Each arm of a heavy drone is a pair of 50 × 2 mm aluminium tubes, one above the other, that run into a hub between two plates. A root block grips them at the hub's edge. Your part holds their inner ends, 240 mm further in.

Take the point midway between the tubes as datum. Their axes lie 70 mm above and below it, the upper plate's underside 120 mm above, and the lower plate's top 160 mm below. Both plates can be drilled for M8. Neighbouring units leave 70 mm to each side. Power leads leave the tubes' open ends, so these must stay clear.

At full rotor thrust, 1,940 N acts on the arm 1,410 mm beyond the root block. Design as if that block were only a pivot. Six per drone, 144 a year.

As a plain lever the arm puts 1,940 × 1,410 / 240 = 11.4 kN on this block, downward, as the thrust lifts the arm's far end. I mill it from 20 mm 6061-T6 plate, 280 mm high to fill the space between the plates and 68 mm wide.

The tubes are bonded in 50.2 mm bores that go right through, so their mouths stay open. An M8 screw from each side enters each tube and locks it. The weakest section lies there: two walls of 8.9 mm, less the screw holes, leave 214 mm², or 53 MPa.

Two M8 holes in each end, 19 mm deep and 48 mm apart, take the plates' screws. Between the tubes and below them the metal does little, so two windows with 9 mm corners save about 0.27 kg per block. The lower one is only 28 mm wide, to stay clear of the tapped holes.

CAD program (CadQuery, mm):

```python
"""Heel block."""

import cadquery as cq

ARM_Z = 1115
SIDES = (1, -1)
BOND = 0.2  # glue gap on a diameter
LEAD_IN = 0.5
PITCH = {3: 0.5, 4: 0.7, 5: 0.8, 6: 1, 8: 1.25, 10: 1.5}
TAP_DRILL = {3: 2.5, 4: 3.3, 5: 4.2, 6: 5, 8: 6.8, 10: 8.5}
TUBE_D = 50
TUBE_Z = 70
TUBE_BORE = TUBE_D + BOND
HEEL_X = 215
ROOT_X = 475
FLOOR_Z = 955
ROOF_Z = 1235
BLOCK_T = 20
HEEL_W = 68
BLOCK_TOP, BLOCK_BOTTOM = ROOF_Z - ARM_Z, FLOOR_Z - ARM_Z
BLOCK_SCREWS = [(ROOT_X - BLOCK_T / 2, s * 40) for s in SIDES] + [(HEEL_X + BLOCK_T / 2, s * 24) for s in SIDES]
BLOCK_TAP = 19
HEEL_WINDOWS, POCKET_R = [(0, 52, 74), (-126, 28, 48)], 9


def bores(body, plane, points, d, depth):
    """Round holes that go into the plane."""
    return body.copyWorkplane(plane).pushPoints(points).hole(d, depth)


def drilled_depth(d, depth):
    return depth + 3 * PITCH[d]


def blind_taps(body, plane, points, d, depth):
    body = bores(body, plane, points, d, depth)
    return bores(body, plane, points, TAP_DRILL[d], drilled_depth(d, depth))


TUBES = [(0, s * TUBE_Z) for s in SIDES]


def top(z):
    return cq.Workplane("XY", origin=(0, 0, z))


def bottom(z):
    return cq.Workplane(cq.Plane((0, 0, z), (1, 0, 0), (0, 0, -1)))


def side(y):
    """The face at y that looks toward -y, with x and z as its axes."""
    return cq.Workplane("XZ", origin=(0, y, 0))


WALL_MID = (BLOCK_TOP + BLOCK_BOTTOM) / 2


def hub_block(width, screw_y):
    """A block between floor and roof that both tubes pass through; x = 0 is its inner face."""
    block = (
        cq.Workplane("YZ")
        .center(0, WALL_MID)
        .rect(width, BLOCK_TOP - BLOCK_BOTTOM)
        .extrude(BLOCK_T)
    )
    block = bores(block, cq.Workplane("YZ", origin=(BLOCK_T, 0, 0)), TUBES, TUBE_BORE, 3 * BLOCK_T)
    block = block.faces("<X or >X").edges("%CIRCLE").chamfer(LEAD_IN)
    for face in (top(BLOCK_TOP), bottom(BLOCK_BOTTOM)):
        block = blind_taps(block, face, [(BLOCK_T / 2, s * screw_y) for s in SIDES], 8, BLOCK_TAP)
    return block


def pocket(z, width, height):
    return (
        cq.Workplane("XY")
        .box(BLOCK_T, width, height, centered=(False, True, True))
        .edges("|X")
        .fillet(POCKET_R)
        .translate((0, 0, z))
    )


block = hub_block(HEEL_W, BLOCK_SCREWS[2][1])
for z, width, height in HEEL_WINDOWS:
    block = block.cut(pocket(z, width, height))
block = bores(block, side(-HEEL_W / 2), [(BLOCK_T / 2, z) for _, z in TUBES], 8, HEEL_W)

result = block
```
